A lift shaft turns in a pair of bearings at each end and has a cam outside each pair. A loose piece between bearing and cam has to locate the shaft endways. Its requirements:

- Shaft diameter: 29.97 mm.
- Outer face of the bearing to inner face of the cam: 25 mm, with the shaft centred.
- The two pieces on a shaft must leave it 0.2 mm of end play to each side, so that heat and tolerances cannot load the bearings.
- Only the bearing's inner ring, about 40 mm outside, may be touched.
- A deck beam with a 37 mm wide notch comes down over this place.
- Endways load is light; the piece turns with the shaft.
- 1,200 a year, two for each of a vehicle's two shafts.

Length is the dimension that matters most here. The gap is 25 mm, and 0.2 mm of play at each end of the shaft leaves 24.8 mm.

A plain sleeve is enough. Its 30.2 mm bore slides over the shaft by hand. Outside it measures 36 mm, so it touches nothing of the bearing but the inner ring. The wall of 2.9 mm carries the light end thrust without trouble.

The seat on that ring sets the outside. The ring's bore corner is rounded by 1 to 1.5 mm, so its flat begins at 32 to 33 mm, and the sleeve's end face stops at 35 mm, inside its chamfer. That leaves a strip 1 to 1.5 mm wide. With 34 mm outside, the face would stop at 33 mm, and the strip would be 0.5 mm wide at best and none at worst.

In the beam's 37 mm notch the sleeve has only 0.5 mm on each side, which is little for a welded deck. I have asked the beam's designer to widen the notch to 39 mm, which leaves 1.5 mm.

I turn it from 11SMnPb30 bar, bored and parted off in one holding, which keeps the end faces square to the bore. All edges have 0.5 mm chamfers.

The part in OpenSCAD (millimetres):

```openscad
// Cam spacer. Between the outer bearing and the cam; the two of a shaft locate it, with end play.

$fn = 96;

EDGE = 0.5;  // lead-in chamfer
PLATE_T = 12;
WALL_X = 413;
WALL_OUT = WALL_X + PLATE_T;
LIFT_D = 30;
LIFT_SPACER_D = 36;  // its end face reaches past the rounded corner of the bearing's inner ring
LIFT_FLANGE_T = 8;
SPOT_FACE = [104, 1];
LIFT_END_PLAY = 0.2;
CAM_X = 457;

LIFT_FACE = WALL_OUT - SPOT_FACE[1] + LIFT_FLANGE_T;
outside = LIFT_SPACER_D;
bore = LIFT_D + 0.2;
length = CAM_X - LIFT_FACE - LIFT_END_PLAY;

// A rectangle from the origin with all four corners chamfered.
module chamfered_rect(size, edge) {
    hull() {
        translate([edge, 0]) square([size.x - 2 * edge, size.y]);
        translate([0, edge]) square([size.x, size.y - 2 * edge]);
    }
}

rotate_extrude()
    translate([bore / 2, 0])
        chamfered_rect([(outside - bore) / 2, length], EDGE);
```
